A removable centrifuge rotor of 4.1 kg, loaded, needs a part in its hub that centres it on the drive head and locks it there, even with 0.5 mm of dirt on the seat. Measured up from the rotor's foot, the head has a cylinder for a 24 mm bore, widening below 8 mm as a cone at 35° to the axis, and two spring pawls that swing out to 33 mm across, up to 28 mm high; dry friction on them is about 0.3. The hub offers a face at 10 mm, 55.5 mm across, a 35 mm bore, chamfered 0.8 mm at its mouth and running up to 42 mm, and four M4 threads 9 mm deep on a 22.5 mm radius; 2,000 are needed a year, and they are autoclaved at 121 °C.

Dirt of 0.5 mm on a 35° cone lifts the rotor by 0.5 / sin 35° = 0.87 mm, so the pawls need a surface that forgives height. The top edge is a ramp 4.5 mm wide, rising outward at 15°, or 1.2 mm in all. Friction of 0.3 holds up to 16.7°, so a pull on the rotor can't push the pawls back in.

Pawls and cone rub at every change of rotor, hence stainless 420 hardened to 50 HRC. The sleeve is turned, drilled and hardened; then cone and bore are ground in one holding, and ramp, spigot and the flange's back on an arbor in that bore, which keeps them true to each other. The spigot is 35.03 mm, a light press in the hub.

M4 × 12 socket screws sink into 4.5 mm counterbores, so nothing stands below the foot. They clamp 5.5 mm of flange and reach 6.5 mm into the hub.

The part in OpenSCAD (millimetres):

```openscad
// Sleeve.

$fn = 192;

places = 4;
first_place = 45;
foot_z = 10;
cavity_d = 35;
screw_r = 22.5;
flange_d = 56;
flange_ring = 2.5;
ring_groove = [0.8, 0.5];
sleeve_z = 28;
sleeve_bore = 24;
sleeve_press = 0.03;
spigot_root = 0.6;
// the ramp rises 1.2; 0.5 of dirt on the cone lifts it 0.87
seat_h = 8;
seat_angle = 35;
ramp_w = 4.5;
ramp_angle = 15;
screw_hole = 4.5;
counterbore_d = 7.5;
counterbore_h = 4.5;
eps = 0.01;

spigot_r = (cavity_d + sleeve_press) / 2;
seat_r = sleeve_bore / 2 + seat_h * tan(seat_angle);
ramp_z = sleeve_z - ramp_w * tan(ramp_angle);
sleeve_inside = [
    [sleeve_bore / 2 + ramp_w, sleeve_z],
    [sleeve_bore / 2, ramp_z],
    [sleeve_bore / 2, seat_h],
    [seat_r, 0]
];

r = flange_d / 2;
w = ring_groove[0];
deep = ring_groove[1];
flange = [
    [r - 0.5, 0],
    [r, 0.5],
    [r, flange_ring - w / 2],
    [r - deep, flange_ring - w / 2],
    [r - deep, flange_ring + w / 2],
    [r, flange_ring + w / 2],
    [r, foot_z]
];
spigot = [
    // root fillet
    for (a = [270:-5:180])
        [spigot_r + spigot_root * (1 + cos(a)), foot_z + spigot_root * (1 + sin(a))],
    [spigot_r, sleeve_z - 0.5],
    [spigot_r - 0.5, sleeve_z]
];

// A screw hole through the flange, counterbored from below.
module counterbore_hole() {
    translate([0, 0, -eps]) {
        cylinder(d = screw_hole, h = foot_z + 2 * eps);
        cylinder(d = counterbore_d, h = counterbore_h + eps);
    }
}

module sleeve() {
    difference() {
        rotate_extrude()
            polygon(concat(flange, spigot, sleeve_inside));
        for (k = [0:places - 1])
            rotate([0, 0, first_place + 360 / places * k])
                translate([screw_r, 0, 0])
                    counterbore_hole();
    }
}

sleeve();
```
